A mopping robot drags a damp cloth, 4 mm thick, and this plate holds it flat to the floor, spreads the water and comes off by hand for washing; 300,000 are needed a year. Seen from the robot's centre at the floor, y rearward, the cloth's upper face lies at z 3.8 and covers radius 163 mm behind y 57, and the robot's underside is at z 10. A hose drips at x 0, y 95.6, and the water tank offers two tabs to hang from, with edges at x ±52 and upper faces at z 21, each with 9.8 mm free fore and aft from y 97.2 to 107.

The plate has 6.2 mm between cloth and robot. A 3 mm sheet of 160 mm radius would flex, so a rim 2.8 mm high runs round its edge, and four ribs rise to the tank's floor at z 10 and pass its support on to the cloth.

Water falls through a hole under the hose. A collar round it keeps drips from running off across the top.

Two hooks, 9.2 mm wide, stand up beside the tabs and catch 0.7 mm over them. They fill the free length with little play, so the cloth's drag goes into the tank in both directions. Each hook is 14 mm long and at most 2.4 mm thick, so snapping on strains it by about 1.5 × 2.4 × 0.7 / 14² = 1.3%, which ABS takes for a moment. Sloped catches let the plate go when it is pulled.

It is injection moulded; a window under each hook lets the tool reach the catch without slides.

The part in build123d (millimetres):

```python
"""Mop plate."""

from build123d import *

DRAFT = 1.0
SIDES = (1, -1)
DRIP = (0, 95.6)
TANK_Y = 107
TANK_Z = (10, 21, 56)
MOP_TAB = (40, 52, 95)
MOP_Y = 60
MOP_R = 160
MOP_Z = 3.8
MOP_T = 3
MOP_HOOK_Y = (97.4, 106.6)
ALONG_Y = Plane.XZ


def rect(x0, x1, y0, y1, r=0.0):
    with BuildSketch() as sketch:
        with Locations(((x0 + x1) / 2, (y0 + y1) / 2)):
            RectangleRounded(abs(x1 - x0), abs(y1 - y0), r) if r else Rectangle(abs(x1 - x0), abs(y1 - y0))
    return sketch.sketch


def disc(r, x=0.0, y=0.0):
    with BuildSketch() as sketch:
        with Locations((x, y)):
            Circle(r)
    return sketch.sketch


def polygon(*points, r=0.0):
    with BuildSketch() as sketch:
        Polygon(*points, align=None)
        if r:
            fillet(sketch.vertices(), r)
    return sketch.sketch


def rounded(outline, r):
    with BuildSketch() as sketch:
        add(outline)
        fillet(sketch.vertices(), r)
    return sketch.sketch


def prism(outline, z0, z1, slope=0.0, on=Plane.XY):
    """The outline at z0, extruded to z1 and narrowing that way by the draft."""
    solids = []
    for face in outline.faces():
        solid = Solid.extrude(Pos(0, 0, z0) * face, (0, 0, z1 - z0))
        if slope:
            walls = [f for f in solid.faces() if abs(f.normal_at().Z) < 0.5]
            solid = solid.draft(walls, Plane((0, 0, z0), z_dir=(0, 0, z1 - z0)), slope)
        solids.append(on.location * solid)
    return Part(solids)


def pad(outline, z0, z1, slope=0.0, on=Plane.XY):
    add(prism(outline, z0, z1, slope, on))


def pocket(outline, z0, z1, slope=0.0, on=Plane.XY):
    add(prism(outline, z0, z1, slope, on), mode=Mode.SUBTRACT)


def mop_outline(grow=0.0):
    return rounded(disc(MOP_R + grow) & rect(-200, 200, MOP_Y - grow, 200), 10)


top = MOP_Z + MOP_T
with BuildPart() as plate:
    pad(mop_outline(), MOP_Z, top)
    pad(mop_outline() - mop_outline(-1.4), top, top + 2.8)
    pad(Sketch([rect(x - 0.7, x + 0.7, TANK_Y + 4, 135).face() for x in (-70, -25, 25, 70)]), top, TANK_Z[0], DRAFT)
    pad(disc(5.5, *DRIP), top, top + 2.8)
    pocket(disc(4, *DRIP), MOP_Z, top + 2.8, -DRAFT)
    # Two hooks hang on the tank's tabs; their slopes let go at a pull of 25 N.
    x, (y0, y1), catch = MOP_TAB[1] + 0.15, MOP_HOOK_Y, TANK_Z[1]
    hook = polygon((x, top), (x + 2.4, top), (x + 1.5, catch + 3.4), (x + 0.4, catch + 3.4), (x - 0.85, catch + 1.2), (x - 0.85, catch + 0.8), (x, catch - 0.15))
    hook = prism(hook, -y1 - 1, -y0 + 1, on=ALONG_Y) & prism(rect(0, 100, y0, y1), top, catch + 4, 0.5)
    add([hook, hook.mirror(Plane.YZ)])
    for side in SIDES:
        pocket(rect(side * (x - 2), side * x, y0 - 0.3, y1 + 0.3), MOP_Z, top)

result = plate.part
```
